- Earths a power supply's steel case to the bay's steel roof while the unit slides in.
- Datum: underside of the case's 1.0 mm steel cover, at the centre of a window 5 wide (x) and 11 long (y); z up.
- The unit moves toward +y as it enters. The roof passes 0 to 1 mm above the cover's outer face.
- It is fixed to the cover's underside on the -y side of the window.
- Insulating film lies 0.4 mm under the cover, with an opening 7 wide, from y -14 to 14, into which the piece may dip by up to 8 mm.
- It must not catch on the bay's edge, entering or leaving, and must spring back after each swap.
- Dry indoor air, 5 to 50 °C.
- 100,000 a year, two per unit.

A contact that rubs on each swap and has to spring back suggests thin stainless spring strip: type 301, full hard, 0.2 mm, stamped and bent in a progressive die, then tumbled to take off the burrs.

The strip is 4.4 mm wide, which leaves 0.3 mm each side in the window. A flat tail, about 10.5 mm long, lies under the cover. Only its last 2 mm, from y -16 to -14, may be spot-welded; the rest has to bend with the arch.

From there it arches up through the window and stands about 2.5 mm above the cover when free. With the roof 1 mm away it is still pressed down by 1.5 mm. The flank that meets the bay first slopes at about 38 degrees, and the one behind at about 44, so the roof can ride over it both ways.

The far end is left free, so the whole finger swings down from its welds and the toe dips into the film's opening, by about 4.5 mm when the roof lies on the cover. The arch then goes down 2.5 mm on a lever of 13.3 mm, which stresses the strip to 3 × 190,000 × 0.2 × 2.5 / (2 × 13.3²) = about 810 MPa. Full-hard 301 yields at about 965 MPa, so it springs back; welded close to the window, it would stay down. The welds also soften the strip beside them, so the free height still has to be measured on welded samples after repeated pressing. Its toe reaches 0.8 mm under the window's edge, where the bay can't catch it.

CAD program (CadQuery, mm):

```python
"""Earthing finger. A leaf welded at its tail, drawn free; the bay's roof presses the arch down, and the toe dips through the opening in the insulating film."""

import math
import cadquery as cq

FINGER_SHEET, FINGER_BEND, FINGER_WIDTH, FINGER_RISE = 0.2, 1.2, 4.4, 3.8


def beside(path, distance):
    """The path moved sideways by a distance, with its corners kept sharp."""
    angles = [math.atan2(z1 - z0, y1 - y0) for (y0, z0), (y1, z1) in zip(path, path[1:])]
    points = []
    for (y, z), a, b in zip(path, angles[:1] + angles, angles + angles[-1:]):
        middle = (a + b) / 2
        reach = distance / math.cos((b - a) / 2)
        points.append((y - reach * math.sin(middle), z + reach * math.cos(middle)))
    return points


def bend(body, corners, radius):
    """Round the edges that run across the finger at the given corners."""
    places = [cq.Vector(0, y, z) for y, z in corners]
    return (
        body.edges("|X")
        .filter(lambda e: any((e.Center() - p).Length < 1e-3 for p in places))
        .fillet(radius)
    )


m = FINGER_SHEET / 2
path = [(-16, -m), (-4.9, -m), (-0.8, FINGER_RISE), (4.2, -m), (6.3, -m)]
top = beside(path, m)
bottom = beside(path, -m)

finger = (
    cq.Workplane("YZ")
    .polyline(top + bottom[::-1])
    .close()
    .extrude(FINGER_WIDTH / 2, both=True)
)

# insides of the bends, then their outsides
finger = bend(finger, [top[1], bottom[2], top[3]], FINGER_BEND)
finger = bend(finger, [bottom[1], top[2], bottom[3]], FINGER_BEND + FINGER_SHEET)

result = finger
```
